- Turns the push of an air cylinder into lift at the arm joint of a worn support. Datum: the axis of the joint's shaft.
- The shaft has a hexagon 13 mm across flats and 6 mm long, between a shim and the groove of a retaining clip. One corner is cut off, 6.8 mm from the axis.
- An 8 mm m6 pin is fixed in the crank, 30 mm from the axis and 65.3° round from the cut corner. The right arm mirrors the left.
- The cylinder pushes on the pin with up to 710 N, its line 7 mm beyond the crank's outer face.
- At each end of the range a rubber pad stops the crank. The pads are 14 mm long, centred 31 mm from the axis, and meet it 8.5 mm from its centreline.
- 6,000 a year.

The hexagon's length and the clip fix the thickness at 6 mm, so this is a flat plate: stainless steel 304, laser-cut, then ground on both faces to fit under the clip. The hexagon is broached with 0.04 mm of play and the pin's hole reamed to 7.97 mm for a press fit.

The load gives 710 N × 30 mm = 21 N m. At the shaft the hub is 23 mm wide and the hexagon leaves about 5 mm on each side, which makes some 50 MPa. The push also lies 10 mm off the plate's middle and twists the 17 mm wide arm: 7,100 / (0.26 × 17 × 36) = 45 MPa in shear. Where the push runs nearly along the arm, it bends the plate instead: 7,100 / (17 × 36 / 6) = 70 MPa. All three are modest for this steel.

The arm's flanks are straight and 17 mm apart, because they are the stops. They run straight out to 38 mm, the pads' far end, and only then round off to the nose at 39.5 mm, so each pad is fully covered. Being flat, the same piece turned over serves the other arm.

The part in FreeCAD (millimetres):

```python
"""Crank."""

import math
import FreeCAD as App
import Part
from FreeCAD import Vector


def sin(degrees):
    return math.sin(math.radians(degrees))


def cos(degrees):
    return math.cos(math.radians(degrees))


def tan(degrees):
    return math.tan(math.radians(degrees))


def polar(length, angle):
    return Vector(length * cos(angle), length * sin(angle), 0)


def heading(way):
    return math.degrees(math.atan2(way.y, way.x))


SHAFT_HEX = 13
SHAFT_KEY = 6.8
HEX_PLAY = 0.04
CRANK_R = 30
CRANK_T = 6
CRANK_LEAD = -15
CRANK_HUB, CRANK_HALF, CRANK_NOSE = 11.5, 8.5, 39.5
FOOT = Vector(107, -129, 7.5)
CRANK_PIN = polar(CRANK_R, heading(FOOT) + CRANK_LEAD) + Vector(0, 0, FOOT.z)
EYE_PIN = 8


def corners(points):
    """Corners (x, y) or (x, y, radius) with their two neighbours, anticlockwise."""
    spots = [(Vector(p[0], p[1], 0), p[2] if len(p) > 2 else 0) for p in points]
    return [(p, r, (spots[k - 1][0] - p).normalize(), (spots[(k + 1) % len(spots)][0] - p).normalize()) for k, (p, r) in enumerate(spots)]


def outline(points):
    """A polygon whose corners may be rounded."""
    runs = []
    for p, r, back, on in corners(points):
        half = math.acos(max(-1, min(1, back.dot(on)))) / 2
        runs.append([p + back * (r / math.tan(half)), p + (back + on).normalize() * (r / math.sin(half) - r), p + on * (r / math.tan(half))] if r else [p])
    edges = []
    for run, after in zip(runs, runs[1:] + runs[:1]):
        if len(run) == 3:
            edges.append(Part.Arc(*run).toShape())
        if (after[0] - run[-1]).Length > 1e-5:
            edges.append(Part.LineSegment(run[-1], after[0]).toShape())
    return Part.Face(Part.Wire(edges))


def level(half):
    """A polygon that is symmetric about y = 0, from its upper half."""
    return [*((p[0], -p[1], *p[2:]) for p in half if p[1]), *reversed(half)]


def keyed_hexagon(play=0):
    """The corners of the shaft's hexagon, with play for the crank's. One is cut off, so that the crank goes on in one position only."""
    r, flat = (SHAFT_HEX + play) / 2 / cos(30), SHAFT_KEY + play / 2
    return [(flat, (r - flat) * tan(60)), *((r * cos(a), r * sin(a)) for a in range(60, 360, 60)), (flat, (flat - r) * tan(60))]


def crank_outline():
    face = outline(level([(-CRANK_HUB, CRANK_HUB, CRANK_HUB - 0.5), (8, CRANK_HUB, 10), (17, CRANK_HALF, 10), (CRANK_NOSE, CRANK_HALF, 1.5)]))
    return face.rotated(Vector(0, 0, 0), Vector(0, 0, 1), heading(CRANK_PIN))


def make_crank():
    """Ground on both faces, so that it fits under the shaft's clip."""
    crank = crank_outline().extrude(Vector(0, 0, CRANK_T))
    crank = crank.cut(outline(keyed_hexagon(HEX_PLAY)).extrude(Vector(0, 0, CRANK_T)))
    eye = Part.makeCylinder((EYE_PIN - 0.03) / 2, CRANK_T + 2, Vector(CRANK_PIN.x, CRANK_PIN.y, -1))
    return crank.cut(eye)


result = make_crank()
Part.show(result)
```
